- Job: four of these pieces form a centring recess at each end of a servo motor's laminated core. The core's outside is the motor's wall.
- Datum: motor axis, x across, y up.
- Neighbouring castings: cross-shaped section, 87 mm across flats, arms 55 mm wide, 3 mm outer corners, 8 mm flutes between the arms. The wall should run flush.
- Each casting has a spigot 76.96 mm in diameter and 1.5 mm high, which must not touch bottom.
- A winding insulator of 73 mm diameter stands inside the recess.
- Four M5 tie bolts pass at (±21, ±37); a 3 mm spring pin at (39, 16) earths the sheets.
- The core sheets are 0.5 mm thick. The bonded stack is ground on its end faces.
- Splashed with coolant outside.
- 160,000 a year.

The recess has to be deeper than 1.5 mm, and four sheets of the core's own 0.5 mm strip make it 2 mm. That leaves 0.5 mm under the spigot, part of which grinding may take. Using the same strip means one varnish and one baking for the whole stack, and no machined ring.

A progressive die suits 160,000 flat pieces. The 77 mm bore gives the spigot 0.04 mm of play on diameter and clears the insulator by 2 mm all round. Bolt holes are 5.5 mm, so M5 bolts pass even if the sheets lie slightly out of line. The narrowest web, between bolt hole and bore, is 42.5 - 2.75 - 38.5 = 1.3 mm, over twice the sheet thickness. The pin hole is 3 mm, so the spring pin grips every sheet. The outline repeats the castings' section, and the baked stack is painted outside.

The model, in CadQuery:

```python
"""End lamination."""

import cadquery as cq

BODY = 87
LOBE = 55
LOBE_R = 3
FLUTE_R = 8
REGISTER_D = 77
TIE_AT = (21, 37)
TIE_HOLE = 5.5
STACK_PIN_AT = (39, 16)
STACK_PIN_D = 3
SHEET = 0.5  # as punched; the baked stack is ground on both faces to its length within 0.05, which thins the outermost sheet at each end


def corners(x, y):
    return [(x, y), (-x, y), (-x, -y), (x, -y)]


TIE_BOLTS = corners(*TIE_AT)

body = (
    cq.Workplane("XY")
    .rect(BODY, LOBE)
    .extrude(SHEET)
    .union(cq.Workplane("XY").rect(LOBE, BODY).extrude(SHEET))
)

# flutes between the lobes, then the lobes' outer corners
body = (
    body.edges("|Z")
    .filter(lambda e: abs(abs(e.Center().x) - abs(e.Center().y)) < 1e-6)
    .fillet(FLUTE_R)
)
body = body.edges("|Z and (>X or <X or >Y or <Y)").fillet(LOBE_R)

lamination = (
    body.faces(">Z")
    .workplane(origin=(0, 0, 0))
    .hole(REGISTER_D)
    .pushPoints(TIE_BOLTS)
    .hole(TIE_HOLE)
    .pushPoints([STACK_PIN_AT])
    .hole(STACK_PIN_D)
)

result = lamination
```
